One axle is wanted for each of the two front wheels of a robotic mower; together that is 40,000 a year.

The axle joins the two legs of a plastic fork. From the wheel's middle, the legs' inner faces lie at 16.9 mm on either side and the outer faces at 20.4 mm. Each leg has a 5.9 mm hole. The wheel turns on two ball bearings of 6 mm bore, centred 12 mm either side of the middle, so the axle itself stands still. It must go in from one side after wheel and washers are in place. It must not work its way out either way, and must come out again when a wheel is changed.

At worst the wheel carries 75 N. Mud, fertiliser and water reach it constantly.

A plain pin with a head at one end and a clip at the other can be fitted from one side and taken out again. I cold head it in one blow from stainless 304 wire, because mud and fertiliser reach it. The blow can't form the clip groove, so that is turned afterwards.

The shank is 5.96 mm in diameter. It slips through the 6 mm bearings and is a tight push in the 5.9 mm holes of the fork, so it does not turn. The head is 10 mm across and 1.8 mm thick. Between head and clip groove lie 41.2 mm, for a fork 40.8 mm wide. The groove is 5 mm in diameter and 0.75 mm wide, for a standard clip, and the end is bevelled to find the holes.

Each bearing passes on 37.5 N, 6.65 mm from the middle of its leg. The bending is 37.5 × 6.65 / 20.8 = 12 MPa, so strength does not decide the diameter; the bearings do.

The model, in FreeCAD:

```python
"""Caster axle."""

import FreeCAD as App
import Part
from FreeCAD import Vector

FORK_GAP = 16.9
FORK_LEG = 3.5


def figure(*points):
    """A polygon on the XZ plane: half a section (radius, height)."""
    corners = [Vector(r, 0, z) for r, z in points]
    return Part.Face(Part.makePolygon(corners + corners[:1]))


AXLE_GROOVE = (5, 0.75)
AXLE_END = FORK_GAP + FORK_LEG + 0.2
AXLE_PROFILE = [
    (0, -AXLE_END - 1.8),
    (4.5, -AXLE_END - 1.8),
    (5, -AXLE_END - 1.3),
    (5, -AXLE_END),
    (2.98, -AXLE_END),
    (2.98, AXLE_END + 2.4),
    (2.5, AXLE_END + 3),
    (0, AXLE_END + 3),
]


def turned(*profile):
    return figure(*profile).revolve(Vector(0, 0, 0), Vector(0, 0, 1), 360)


def tube(bore, d, length):
    return turned((bore / 2, 0), (d / 2, 0), (d / 2, length), (bore / 2, length))


axle = turned(*AXLE_PROFILE)
groove = tube(AXLE_GROOVE[0], 8, AXLE_GROOVE[1])
axle = axle.cut(groove.translated(Vector(0, 0, AXLE_END)))

result = axle
Part.show(result)
```
